- One lies across each end of a feed hopper, at its rim, and passes the hopper's weight up to a single beam along the middle.
- Hopper sides: 1 mm stainless sheet, inner faces 612 mm apart, upright at this height. The member ends against them.
- Beam: 50 mm wide, resting on the member's top face at mid-length. The top face is level with the rim.
- The hopper's end wall, also 1 mm sheet, stands against one long face.
- Worst load: 2 kN at the middle, from a full hopper hung unevenly, repeated at every filling.
- Feed dust and washing; no pockets that hold feed.
- 400 needed yearly.

This is a short beam loaded in the middle. Taking the ends as free to turn, 2 kN over 612 mm gives 2000 × 612/4 = 306 N m.

A stainless box tube 30 wide, 50 high and 2 thick has a section modulus of about 3.8 cm³ with its rounded corners, so the stress is 80 MPa. 304 yields at about 210, which leaves room for repeated filling and for the welds. The tall side stands upright because that is the way it bends. The 30 mm width takes little of the filling opening.

It is sawn square to 611.8 mm, which leaves a 0.1 mm root gap at each side sheet. There are no screw holes: the beam, the sides and the end wall are all welded to it. The side sheets close the tube's ends, so no feed gets in. But in a tube without a vent, the air that the welding heats would blow through the last seam and leave it leaky. So it has a 3 mm hole in the long face away from the end wall, at half height and 50 mm from one end, where the bending hardly stresses it. The same part serves both ends of the hopper, turned round so that the hole faces inward. A spot of weld closes the hole once the tube is cold, before washing or passivating. Being the same steel as the hopper, it is passivated with it and needs no paint.

CAD program (build123d, mm):

```python
"""Cross member."""

from build123d import *

SKIN = 1
SEAM = 0.1  # root gap of welded edges
HALF = 307
MEMBER_W, MEMBER_H, MEMBER_WALL = 30, 50, 2
VENT_D, VENT_AT = 3, 50  # lets out the air that the welding heats, then is welded shut; from one end
MEMBER_LENGTH = 2 * (HALF - SKIN - SEAM)


def box_tube(plane, width, height, wall):
    with BuildSketch(plane) as section:
        RectangleRounded(width, height, 2 * wall)
        RectangleRounded(width - 2 * wall, height - 2 * wall, wall, mode=Mode.SUBTRACT)
    return section.sketch


with BuildPart() as member:
    extrude(box_tube(Plane.YZ, MEMBER_W, MEMBER_H, MEMBER_WALL), amount=MEMBER_LENGTH / 2, both=True)
    with Locations(Plane(origin=(MEMBER_LENGTH / 2 - VENT_AT, MEMBER_W / 2, 0), z_dir=(0, 1, 0))):  # away from the end wall
        Hole(VENT_D / 2, 2 * MEMBER_WALL)

result = member.part
```
